A hammer carriage rides on one round shaft and would swing round it, so four guide pads run along the flanks of a zinc-plated steel column behind. Design the pad.

It sits on the inside of a 12 mm steel side plate, which has a 10 mm reamed hole for it. The plate's inner face is 5 mm from the column's flank. A washer, 10.1 x 16 x 1 mm, lies behind the pad so that fitters can adjust the play, which should be 0.15 mm. Nothing may stand out on the plate's far side.

When someone leans on the hammer, one pad takes about 430 N. It slides some 500 mm each way, in dust, and nobody will grease it. Yearly need: 160.

Running dry against plated steel calls for a plastic that slides well, so the pad is turned from acetal rod in one piece: a round head with a stub behind it.

The head's thickness follows from the gap: 5 mm less the 1 mm washer and 0.15 mm of play is 3.85 mm. Its diameter is 20 mm. Inside the 0.5 mm edge chamfer a 19 mm face bears, so 430 N gives 430 / 284 = 1.5 MPa.

The stub is 10.08 mm across, a light press in the 10 mm hole, with a tapered tip to start it. It is 12 mm long and, with the washer behind the head, ends 1 mm short of the plate's far side. Once the plate is in place, the column stands 0.15 mm from the head, so the pad can't work its way out and needs no screw.

CAD program (FreeCAD, mm):

```python
"""Slide pad."""

import FreeCAD as App
import Part
from FreeCAD import Vector

LEAD = 0.5  # chamfer of the head's edge, and length of the stub's tapered tip
COLUMN_W = 100
BALLAST_W = 110
CHEEK_T = 12
PAD_D = 20
PAD_PLAY = 0.15
PAD_STUB = 10
SHIM = (PAD_STUB + 0.1, 16, 1)  # DIN 988
PAD_T = (BALLAST_W - COLUMN_W) / 2 - SHIM[2] - PAD_PLAY


def turned(profile):
    """Revolves a profile of (radius, z) about the z axis."""
    points = [Vector(r, 0, z) for r, z in profile]
    face = Part.Face(Part.makePolygon(points + points[:1]))
    return face.revolve(Vector(0, 0, 0), Vector(0, 0, 1), 360)


PAD_PROFILE = [
    (PAD_STUB / 2 - LEAD, -CHEEK_T),
    (PAD_STUB / 2 + 0.04, LEAD - CHEEK_T),
    (PAD_STUB / 2 + 0.04, 0),
    (PAD_D / 2, 0),
    (PAD_D / 2, PAD_T - LEAD),
    (PAD_D / 2 - LEAD, PAD_T),
]

result = turned([(0, -CHEEK_T), *PAD_PROFILE, (0, PAD_T)])
Part.show(result)
```
